Two gripper fingers roll sideways in this guide on 3 mm balls, without play. Datum: centre of its seat; x along the travel, y ahead, z thickness; mm.

- Seat: M2.5 threads at x ±4.2, z ±8.25. Dowels of 2.5 at x 0, z ±8.25, standing 2.5 proud.
- Ball centres: y 4.9, z ±4.45. Balls run between x 4.7 and 21.2 on each side.
- Finger bases: 8 thick, from y 2.3 to 7.5. They enter from the ends.
- A lever passes through the seat to each finger at x ±11.45, sweeping 2.4 to either side up to y 2.
- A 1.5 mm spring pin at x ±16.65 stands under each finger.
- Each finger brings a couple of 1.73 N·m; the end balls press with 94 N at 45°.
- A cover leaves 52 in x and 21.4 in z.
- Grease, some coolant mist.

Quantity: 3,000 a year.

Races under 94 N from a 3 mm ball must be hard, and mist rules out plain steel. The guide is 420 stainless, milled from flat bar, hardened and then ground.

One channel holds the races of both fingers, so they stay in line. Each race is a gothic arch of two 1.6 mm arcs that meets the ball at 45°, with a relief at its apex for the wheel and for grease. A notch 9 mm long in the middle lets the wheel run out, so each side is ground from its own end. It stops at x 4.5, just short of the innermost ball.

The length of 44 mm leaves the outermost ball 0.2 mm of race before the lead-in cone. The body is 14.4 mm thick and widens to 21 mm only at the bolts and dowels.

The floor has 6 mm windows for the levers. The second dowel hole is a slot, since hardening shifts the hole spacing.

The part in FreeCAD (millimetres):

```python
"""Guide."""

from math import radians, sqrt, tan

import FreeCAD as App
import Part
from FreeCAD import Vector

EDGE = 0.25  # broken edges
LEAD_IN = 0.3
SLIP = 0.03  # play of the dowels in the guide
FACE_Y = 51.6
PAD_W, PAD_T, PAD_R, PAD_ANGLE, CORNER_R = 11, 21, 1.8, 60, 1  # the guide's wider middle, under its bolts
GAP_CLOSED = 14.9
TRAVEL = 3
FINGER_T = 5
FINGER_W = 8
PIVOT_X = (GAP_CLOSED + FINGER_T + TRAVEL) / 2  # also the lever's inner arm
PIVOT_Y, OUTER_ARM = 45.5, 11
BALL_Y = PIVOT_Y + OUTER_ARM
BALL_D = 3
BALL_Z = 4.45
RACE_R = 1.6  # gothic arch: two arcs of 0.53 ball diameters, which the ball meets at 45 degrees
ARC_SHIFT = RACE_R - BALL_D / 2  # from a ball's centre to the centre of each arc
RELIEF_W, RELIEF_REACH = 0.8, 1.6  # grinding relief and grease groove in each apex
RACE_MOUTH_D = BALL_D + 2 * LEAD_IN  # a cone leads the balls into each end of a race
GUIDE_L = 44
RUN_OUT_L, RUN_OUT_R = 9, 1.2  # a notch between the two fingers' races, where the wheel runs out
GUIDE_T, GUIDE_H, FLOOR_H, WINDOW_D = 14.4, 7.1, 2, 6
WINDOWS = (-PIVOT_X, 0, PIVOT_X)  # two for the levers, one to lighten the floor
CHANNEL_T = 4 * BALL_Z - FINGER_W
CHANNEL_R = 0.75
KEEPER_D = 1.5
KEEPER_X = 5.2
BOLT_X = 4.2
BOLT_Z = 8.25
BOLT_CLEAR_D = 2.7  # ISO 273 fine
BOLTS = [(sx * BOLT_X, sz * BOLT_Z) for sx in (1, -1) for sz in (1, -1)]
DOWEL_D = 2.5
DOWEL_SLOT, DOWEL_SLOT_DEPTH = 2.9, 3  # the guide's second dowel hole is a slot, as hardening moves it
DOWELS = [(0, BOLT_Z), (0, -BOLT_Z)]

UP = Vector(0, 1, 0)  # from the seat towards the fingers


def sunk(x, z, d, depth):
    """A hole with a chamfered mouth."""
    mouth = Part.makeCone(d / 2 + EDGE, d / 2, EDGE, Vector(x, 0, z), UP)
    return mouth.fuse(Part.makeCylinder(d / 2, depth - EDGE, Vector(x, EDGE, z), UP))


def padded_corners(length, width):
    """Corners (x, z) of the guide's outline: a bar with a wider middle for bolts and dowels."""
    run = (PAD_T - width) / 2 / tan(radians(PAD_ANGLE))
    quarter = [(length / 2, width / 2), (PAD_W / 2 + run, width / 2), (PAD_W / 2, PAD_T / 2)]
    half = quarter + [(-x, z) for x, z in reversed(quarter)]
    return half + [(-x, -z) for x, z in half]


def padded(length, width, height):
    points = [Vector(x, 0, z) for x, z in padded_corners(length, width)]
    bar = Part.Face(Part.makePolygon(points + points[:1])).extrude(UP * height)

    def upright(at_ends):
        return [e for e in bar.Edges
                if abs(e.CenterOfMass.y - height / 2) < 1e-4
                and (abs(e.CenterOfMass.x) > length / 2 - 1e-3) == at_ends]

    bar = bar.makeFillet(PAD_R, upright(False))
    return bar.makeFillet(CORNER_R, upright(True))


def race(y, z, length):
    """A ball track: two gothic arches with their reliefs."""
    shift = ARC_SHIFT / sqrt(2)
    apex = sqrt(RACE_R**2 - shift**2) - shift
    contact = BALL_D / 2 / sqrt(2)
    w = RELIEF_W / 2
    relief = sqrt(RACE_R**2 - (w + shift) ** 2) - shift  # where the relief leaves the arcs

    def at(u, v):
        return Vector(-length / 2, y + u, z + v)

    edges = []
    for s in (1, -1):
        edges += [
            Part.Arc(at(s * apex, 0), at(s * contact, s * contact), at(s * w, s * relief)).toShape(),
            Part.LineSegment(at(s * w, s * relief), at(s * w, s * RELIEF_REACH)).toShape(),
            Part.LineSegment(at(s * w, s * RELIEF_REACH), at(-s * w, s * RELIEF_REACH)).toShape(),
            Part.LineSegment(at(-s * w, s * RELIEF_REACH), at(-s * w, s * relief)).toShape(),
            Part.Arc(at(-s * w, s * relief), at(-s * contact, s * contact), at(-s * apex, 0)).toShape(),
        ]
    return Part.Face(Part.Wire(edges)).extrude(Vector(length, 0, 0))


def race_mouths(x, y, length):
    """Lead-in cones at both ends of two races, whose middle lies at x, y."""
    mouths = []
    for end in (1, -1):
        for z in (BALL_Z, -BALL_Z):
            base = Vector(x + end * length / 2, y, z)
            cone = Part.makeCone(RACE_MOUTH_D / 2, 0, RACE_MOUTH_D / 2, base, Vector(-end, 0, 0))
            cone.rotate(base, Vector(1, 0, 0), 90)  # its seam falls in the open channel
            mouths.append(cone)
    return mouths


def dowel_slot(x, z, length, width, depth):
    r = width / 2
    straight = (length - width) / 2
    edges = []
    for s in (1, -1):
        a, b = Vector(x + s * r, 0, z), Vector(x + s * r, 0, z + s * straight)
        c, d = Vector(x - s * r, 0, z + s * straight), Vector(x - s * r, 0, z)
        edges += [
            Part.LineSegment(a, b).toShape(),
            Part.Arc(b, Vector(x, 0, z + s * length / 2), c).toShape(),
            Part.LineSegment(c, d).toShape(),
        ]
    return Part.Face(Part.Wire(edges)).extrude(UP * depth)


race_y = BALL_Y - FACE_Y
guide = padded(GUIDE_L, GUIDE_T, GUIDE_H)

channel = Part.makeBox(GUIDE_L, GUIDE_H, CHANNEL_T, Vector(-GUIDE_L / 2, FLOOR_H, -CHANNEL_T / 2))
channel = channel.makeFillet(CHANNEL_R, [e for e in channel.Edges if abs(e.CenterOfMass.x) < 1e-4])
guide = guide.cut(channel)

for z in (BALL_Z, -BALL_Z):
    guide = guide.cut(race(race_y, z, GUIDE_L))
for mouth in race_mouths(0, race_y, GUIDE_L):
    guide = guide.cut(mouth)

run_out_y = race_y - RACE_R
run_out_t = 2 * (BALL_Z + RELIEF_REACH)
run_out = Part.makeBox(RUN_OUT_L, GUIDE_H, run_out_t, Vector(-RUN_OUT_L / 2, run_out_y, -run_out_t / 2))
run_out = run_out.makeFillet(
    RUN_OUT_R, [e for e in run_out.Edges if abs(e.CenterOfMass.y - run_out_y - GUIDE_H / 2) < 1e-4]
)
guide = guide.cut(run_out)

for x in WINDOWS:
    guide = guide.cut(sunk(x, 0, WINDOW_D, FLOOR_H))
for s in (1, -1):
    guide = guide.cut(sunk(s * (PIVOT_X + KEEPER_X), 0, KEEPER_D, FLOOR_H))
for x, z in BOLTS:
    guide = guide.cut(Part.makeCylinder(BOLT_CLEAR_D / 2, GUIDE_H, Vector(x, 0, z), UP))

dowel_hole_d = DOWEL_D + SLIP
x, z = DOWELS[0]
guide = guide.cut(sunk(x, z, dowel_hole_d, GUIDE_H))

# the second dowel: a slot at the seat, a round hole above it, and a round chamfer
x, z = DOWELS[1]
guide = guide.cut(dowel_slot(x, z, DOWEL_SLOT, dowel_hole_d, DOWEL_SLOT_DEPTH))
guide = guide.cut(
    Part.makeCylinder(dowel_hole_d / 2, GUIDE_H - DOWEL_SLOT_DEPTH, Vector(x, DOWEL_SLOT_DEPTH, z), UP)
)
sink_r = dowel_hole_d / 2 + EDGE
guide = guide.cut(Part.makeCone(sink_r, 0, sink_r, Vector(x, 0, z), UP))

result = guide.removeSplitter()
Part.show(result)
```
